- Purpose: close the openings in a gas plenum's skin round the things that pass through it, while the skin grows past them.
- Skin: a horizontal cylinder, inner radius 410.75 mm; x from its axis, depths from the door.
- Upright sleeves, 32 mm, at x = 72 and depths 210, 380, 550, 720; the skin's openings there are 36 wide, up to 42 long.
- Upright posts, 19.05 mm, at x = 115 and depths 295, 465, 635; openings 25 wide, up to 30 long.
- These stand still. The skin slides 1.05% back from depth 160.
- Two studs on the skin's inside, on the posts' line near depths 210 and 720: neck 18 across and 1 high, head 31.75.
- The same openings lie at x = −72 and −115; one part should serve both sides.
- Gas presses outward from inside; up to about 800 °C, also vacuum.
- 24 a year.

The shutter must stay with the sleeves and posts while the skin moves beneath it. I lay a curved strip inside the skin, where the gas presses it on and helps it seal.

Molybdenum suits because it grows little: at 0.45%, an end hole 255 mm from the middle moves 1.1 mm. At the skin's own 1.05% it would move 2.7, and the holes would have to leak more. So the holes are close, 33.2 mm round the sleeves and 20.6 round the posts, drawn out by at most 1.2 toward the middle.

The strip is 0.38 mm thick, cut flat and rolled. At 88 mm wide and 574 long, it laps the sleeves' openings by about 4 mm at the side. Two windows, 32 × 22, give each stud's neck 7 mm of travel either way, and the 31.75 head can't pass their width.

All depths are symmetrical about 465, so the same piece, turned end for end, fits the other side.

The part in CadQuery (millimetres):

```python
"""Skin shutter. The skin's axis is z, and depths from the door run toward -z; the strip's middle is drawn on +x, but in place it lies 13.2 degrees from the skin's bottom."""

import math
import cadquery as cq

GA14 = 1.9
PLENUM_R = 412.65
BAND_DEPTHS, GAP_DEPTHS = (210, 380, 550, 720), (295, 465, 635)
SHUTTER_T, SHUTTER_EDGE, SHUTTER_END, SHUTTER_GROWTH = 0.38, 22, 32, 0.0045  # sliding shutters of molybdenum close the plenum's slots
SHUTTER_R, SHUTTER_HOLES = PLENUM_R - GA14 - SHUTTER_T, (33.2, 20.6)  # in the skin; round a terminal's sleeve and a hearth post
STUD_NECK = (18, 1)
STUD_SLOT = (32, 22)
HEARTH_X = 115
TERMINAL_X = 72


def radial(angle, radius, depth):
    """A workplane on a vessel, depth behind its face: z points outward, x along the axis."""
    c, s = math.cos(math.radians(angle)), math.sin(math.radians(angle))
    return cq.Workplane(cq.Plane(origin=(radius * c, radius * s, -depth), xDir=(0, 0, 1), normal=(c, s, 0)))


def shutter_lines(radius):
    """On a sheet of that radius: the angle from the bottom to midway between terminals and hearth posts, and from there to each."""
    near, far = (math.degrees(math.asin(x / radius)) for x in (TERMINAL_X, HEARTH_X))
    return (far + near) / 2, (far - near) / 2


def make_shutter(radius, rows, studs):
    """It stays with what passes through it; the plenum slides beneath, and the gas presses it on. A row is an angle, a hole's size and its depths."""
    half, (_, _, depths) = rows[-1][0] + math.degrees(SHUTTER_EDGE / radius), rows[0]
    shutter = (
        cq.Workplane("XZ")
        .moveTo(radius, -depths[-1] - SHUTTER_END)
        .rect(SHUTTER_T, depths[-1] - depths[0] + 2 * SHUTTER_END, centered=False)
        .revolve(2 * half, (0, 0, 0), (0, 1, 0))
        .rotate((0, 0, 0), (0, 0, 1), -half)
    )
    for angle, d, row in rows:
        for y in row:
            depth = y - SHUTTER_GROWTH * (y - GAP_DEPTHS[1]) / 2  # drawn out toward the middle
            play = round(SHUTTER_GROWTH / 2 * abs(depth - GAP_DEPTHS[1]), 1)
            place = radial(angle, radius, depth)
            slot = place.slot2D(d + 2 * play, d) if play else place.circle(d / 2)
            shutter = shutter.cut(slot.extrude(4, both=True))
    stud_slot = cq.Sketch().rect(*STUD_SLOT).vertices().fillet(STUD_NECK[0] / 2)
    for y in studs:
        shutter = shutter.cut(radial(rows[-1][0], radius - 2, y).placeSketch(stud_slot).extrude(4))
    return shutter


_, apart = shutter_lines(SHUTTER_R)

result = make_shutter(SHUTTER_R, [(-apart, SHUTTER_HOLES[0], BAND_DEPTHS), (apart, SHUTTER_HOLES[1], GAP_DEPTHS)], BAND_DEPTHS[::3])
```
